Two wheel motors and a sensor turret stand on a robot's 4 mm acrylic chassis, 121 mm long between the wheels. This part ties them together and keeps the wheels upright. x forward and y left from the axle's middle, z from the chassis top.

- Motor brackets: feet 46 mm wide, 3.4 mm holes at (±19, ±37.5) and (±19, ±50). Each wheel carries 10 N at y ±88.5.
- Turret pillars: M4 at (±19.5, ±28). The turret's frame starts at z 32, within x ±24.8.
- Chassis edges at y ±60. Battery ties from x 28, cables behind x −32.
- Circuit board above x −39.5 to 24.5, y −66 to −33, underside z 34; keep 5 mm free for solder joints.
- Three flat cables and an earth wire leave rearward through a grommet for a 24 × 16 mm opening, centred at y 0, z 18.
- M3 earth tag in front, at y 21, z 23.
- 20 a year, one each.

Each wheel puts 10 N × 51 mm = 510 N mm into the chassis at the inner bracket screws. Acrylic alone, 121 × 4 mm, would let the wheel lean by about 0.6°, and more as it creeps. A U of 2 mm aluminium 5052-H32, 54 mm wide and 32 mm high, has some 23,000 mm⁴ where both walls are whole, so this lean all but disappears.

It is laser-cut and bent with 2 mm inside radii. That leaves a flat floor of exactly 46 mm for the bracket feet. The pillar holes end 1.25 mm from the bends, so the floor's holes are drilled after bending.

The walls stop at z 32, level with the turret frame. Under the circuit board that would leave only 2 mm, so there the rear wall is cut down to z 26, which gives 8 mm. The rear wall has the grommet's window and the front wall the earth screw's hole.

The model, in OpenSCAD:

```openscad
// Motor channel.

$fn = 96;
eps = 0.01;

M3_CLEAR = 3.4;
M4_CLEAR = 4.5;
PLATE = 4;
CHASSIS_Z = 18;
DECK = CHASSIS_Z + PLATE;
WAIST = 60;
SHEET = 2;
BEND_R = 2;
CHANNEL_HALF = 27;
CHANNEL_H = 32;
CHANNEL_CORNER = 2;
WINDOW = [24, 16, 3];  // in the rear wall, for the motors' cables
RELIEF_Y = -30;  // the rear wall is cut down under the receiver's solder joints
RELIEF_H = 26;
TAG_Y = 21;  // earth screw in the front wall
TAG_Z = 45;
AXLE_Z = 40;
MOTOR_FACE = 81;  // inside the rim, so that the tyre's middle lies over the motor's shaft
BRACKET_HOLES = [for (y = [31, 43.5], x = [-19, 19]) [x, y]];  // from the motor's face
BEAM_X = 19.5;
BEAM_HOLES = 8;
BEAM_PITCH = 8;
BEAM_L = BEAM_HOLES * BEAM_PITCH;
PILLARS = [for (x = [-BEAM_X, BEAM_X], y = [-1, 1]) [x, y * (BEAM_L - BEAM_PITCH) / 2]];
RIGHT_FOOT = [for (p = BRACKET_HOLES) [p[0], p[1] - MOTOR_FACE]];
LEFT_FOOT = [for (p = RIGHT_FOOT) -p];

// A block with its two lower corners rounded.
module trough(half, bottom, top, radius) {
    hull() {
        for (x = [-1, 1])
            translate([x * (half - radius), bottom + radius])
                circle(radius);
        translate([-half, top - 1])
            square([2 * half, 1]);
    }
}

// The end view of the bent strip.
module strip_section() {
    difference() {
        trough(CHANNEL_HALF, 0, CHANNEL_H, BEND_R + SHEET);
        trough(CHANNEL_HALF - SHEET, SHEET, CHANNEL_H + 1, BEND_R);
    }
}

module round_outer(r) {
    offset(r = r) offset(delta = -r) children();
}

module round_inner(r) {
    offset(r = -r) offset(delta = r) children();
}

// The walls' side views run on below the floor, so that only their upper corners are rounded.
module front_view() {
    round_outer(CHANNEL_CORNER)
        translate([-WAIST, -10])
            square([2 * WAIST, CHANNEL_H + 10]);
}

module rear_view() {
    round_outer(CHANNEL_CORNER)
        round_inner(CHANNEL_CORNER)
            polygon([
                [-WAIST, -10], [WAIST, -10], [WAIST, CHANNEL_H],
                [RELIEF_Y, CHANNEL_H], [RELIEF_Y, RELIEF_H], [-WAIST, RELIEF_H]
            ]);
}

// Extrudes a side view, drawn in y and z, from x = start.
module along_x(start, length) {
    translate([start, 0, 0])
        rotate([90, 0, 90])
            linear_extrude(length)
                children();
}

module floor_holes(points, diameter) {
    for (p = points)
        translate([p[0], p[1], -1])
            cylinder(d = diameter, h = SHEET + 2);
}

difference() {
    intersection() {
        rotate([90, 0, 0])
            linear_extrude(2 * WAIST + 2, center = true)
                strip_section();
        union() {
            along_x(-CHANNEL_HALF - 1, CHANNEL_HALF + 1) rear_view();
            along_x(-eps, CHANNEL_HALF + 1) front_view();
        }
    }
    along_x(-CHANNEL_HALF - 1, SHEET + 2)
        translate([0, AXLE_Z - DECK])
            round_outer(WINDOW[2])
                square([WINDOW[0], WINDOW[1]], center = true);
    along_x(CHANNEL_HALF - SHEET - 1, SHEET + 2)
        translate([TAG_Y, TAG_Z - DECK])
            circle(d = M3_CLEAR);
    floor_holes(concat(RIGHT_FOOT, LEFT_FOOT), M3_CLEAR);
    floor_holes(PILLARS, M4_CLEAR);
}
```
